A robot's engine housing needs its front closed, on the side that faces the water jet. Heights are from the deck, widths from the machine's centre line.

- The housing's sides are 2 mm sheet steel with inner faces at ±490 mm. The roof's inner face is at 826 mm, and the shoulders between have a 78 mm inner radius.
- A bundle of oil hoses, 70 mm thick, passes straight through, 283 mm to the right and 100 mm up. It must not chafe; a clip-on rubber trim will cover the edge.
- The whole housing lifts straight up for service while the hoses stay connected.
- Spray and small chips strike it; it carries no other load.
- 30 a year.

The housing has to rise past connected hoses, so a round hole won't do: the opening must run out through the bottom edge. It is a notch 130 mm wide with a full arch of 65 mm radius, centred on the bundle. That leaves 30 mm beside and above the hoses before the trim goes on, and 65 mm below them. The arch has no corner where a crack could start.

Apart from screw holes there is no other opening, since this face meets the spray. But the notch alone would let spray and chips in: about 158 cm² stay open round and below the hoses, and the trim covers only the edge. So the wall has five 6.6 mm holes, 17 mm outside the notch's edge and clear of the trim's 8 mm lip: one above the arch, and two on each side, 20 and 100 mm up. They hold a 3 mm rubber curtain on the inside, cut out round the bundle and slit from there down to its lower edge, so that the housing still lifts off over the hoses. M6 x 20 screws with lock nuts fasten it, with two washers between wall and rubber at each, which bring it level with the trim's 3 mm thick lip. The curtain is a piece of its own, 190 mm wide and 195 mm high from the deck, and is asked of the housing's designer together with its screws. The outline follows the inner faces of sides, shoulders and roof, so the wall drops inside the skin and is welded along its edge. DC01 sheet of 2 mm matches the panels it joins, which keeps the weld heat even. Laser cutting makes outline, notch and holes in one pass, with no bend and no tool to pay for at this volume.

The part in FreeCAD (millimetres):

```python
"""Front wall. z is measured from the floor, with the deck at DECK_Z; +y is the machine's right."""

import FreeCAD as App
import Part
from FreeCAD import Vector

DECK_Z = 590
HOUSING_Y = 492
HOUSING_Z = 1418
HOUSING_R = 80
SHEET = 2
HOSE_PORT, HOSE_PORT_D = (283, 690), 130  # notch in the front wall, so that the housing lifts off over the hoses
CURTAIN_R, CURTAIN_HOLE_D = HOSE_PORT_D / 2 + 17, 6.6  # screws of the slit rubber curtain behind the notch, clear of the edge trim
CURTAIN_SCREWS = [(HOSE_PORT[0], HOSE_PORT[1] + CURTAIN_R)] + [(HOSE_PORT[0] + s * CURTAIN_R, DECK_Z + up) for s in (-1, 1) for up in (20, 100)]


def wall_blank():
    y, z, r = HOUSING_Y - SHEET, HOUSING_Z - SHEET, HOUSING_R - SHEET
    blank = Part.makeBox(SHEET, 2 * y, z - DECK_Z, Vector(0, -y, DECK_Z))
    corners = [e for e in blank.Edges if abs(e.CenterOfMass.y) > y - 0.01 and e.CenterOfMass.z > z - 0.01]
    return blank.makeFillet(r, corners)


def hose_notch():
    y, z = HOSE_PORT
    r = HOSE_PORT_D / 2
    bottom = DECK_Z - 10
    left, right = Vector(0, y - r, z), Vector(0, y + r, z)
    sides = Part.makePolygon([left, Vector(0, y - r, bottom), Vector(0, y + r, bottom), right])
    top = Part.Arc(right, Vector(0, y, z + r), left).toShape()
    return Part.Face(Part.Wire(sides.Edges + [top])).extrude(Vector(SHEET, 0, 0))


screw_holes = [Part.makeCylinder(CURTAIN_HOLE_D / 2, SHEET, Vector(0, y, z), Vector(1, 0, 0)) for y, z in CURTAIN_SCREWS]
wall = wall_blank().cut([hose_notch()] + screw_holes)

result = wall
Part.show(result)
```
